Seven cables rise through the middle of a robot's column drive, and something must keep them apart from the grease and the spinning gears around them. The datum is the underside of the drive's fixed hub, which has six M6 threads on a 122 mm circle and a 102 mm bore, 16 mm deep, with an O-ring 8 mm up; above it the drive's input spins with a 108 mm bore from 17 to 230 mm, a lip seal for a 100 mm shaft sits in the turning column from 256 to 268 mm, and the column's deck is at 278 mm. A rubber grommet for an 84 mm hole protects the cables at the top, the column turns at up to 12.5 rpm in both directions, and 150 are needed a year.

The seal and the grommet set the tube: 100 mm outside, 84 mm inside, so a wall of 8 mm. It clears the spinning input by 4 mm all round.

A flange of 136 mm, 6 mm thick, takes the six screws from below. Above it a pilot of 101.96 mm, 15 mm long, centres the sleeve in the hub and closes on the O-ring, so grease can't creep down. The pilot ends 2 mm before the spinning input begins. The tube runs up to 285 mm, 7 mm above the deck, so grease that gets past the seal doesn't spill onto the cables.

I turn it from hollow C45 bar, 140 mm outside and 80 mm inside, which saves 11.5 kg of steel against a solid bar. About three quarters of it still become chips, because the flange is so much wider than the tube. C45 can be induction-hardened where the lip runs. That track and the pilot are ground in one holding, because a track out of true with the hub would work the lip on every turn.

The sleeve goes up into the seal from below, against the lip. A seal for a 100 mm shaft needs a lead-in down to about 94.5 mm, or its lip can catch and tear, and a plain 0.8 mm chamfer would only go down to 98.4 mm. So the top end is a cone from 100 to 94.5 mm, 7.6 mm long, which is 20 degrees to the axis, with its edges rounded to 1 mm. It starts at 277.4 mm, well above the seal, and leaves 5.25 mm of wall at its tip. The grommet goes in from above once the sleeve is through the seal, because its 96 mm rim is wider than that tip and would meet the lip first.

The pilot needs a lead-in too. A sharp upper edge would shave the O-ring on the way up, which then lets grease down. So that edge is a cone from 101.96 to 100 mm, 2.7 mm long, also 20 degrees to the axis and with its edges rounded. It starts at 12.3 mm, so the O-ring, 8 mm up, still closes on the full pilot.

The model, in CadQuery:

```python
"""Cable sleeve."""

import math
import cadquery as cq

fit = 0.04  # off a spigot in its pilot bore
clear_of = {6: 6.6}
seal_bore = 100
grommet_hole = 84  # at the top of the sleeve
sleeve_pilot = 102
flange, bottom, shoulder, top = 136, -6, 15, 285
edge = 0.8
lip_start, cone_angle, cone_r = 94.5, 20, 1  # the lead-in's small end for a seal on a shaft of 100; the cones' angle to the axis; the rounding of their edges


# The cones that spread the O-ring and the seal's lip as the sleeve goes up: foot and tip of each, as (radius, z)
def cone(d, small, end):
    return [(d / 2, end - (d - small) / 2 / math.tan(math.radians(cone_angle))), (small / 2, end)]


sleeve_cones = cone(sleeve_pilot - fit, seal_bore, shoulder) + cone(seal_bore, lip_start, top)

# The half section, with its outside corners chamfered
outline = [
    (flange / 2 - edge, bottom),
    (flange / 2, bottom + edge),
    (flange / 2, -edge),
    (flange / 2 - edge, 0),
    ((sleeve_pilot - fit) / 2, 0),
    *sleeve_cones,
    (grommet_hole / 2 + edge, top),
    (grommet_hole / 2, top - edge),
    (grommet_hole / 2, bottom + edge),
    (grommet_hole / 2 + edge, bottom),
]

section = (
    cq.Sketch()
    .polygon(outline + outline[:1])
    .vertices(cq.selectors.BoxSelector((lip_start / 2 - 1, 5, -1), (sleeve_pilot / 2 + 1, top + 1, 1)))
    .fillet(cone_r)
    .reset()
)

sleeve = cq.Workplane("XZ").placeSketch(section).revolve(360, (0, 0, 0), (0, 1, 0))

holes = (
    cq.Workplane("XY", origin=(0, 0, bottom))
    .polarArray(122 / 2, 0, 360, 6)
    .circle(clear_of[6] / 2)
    .extrude(-bottom)
)

result = sleeve.cut(holes)
```
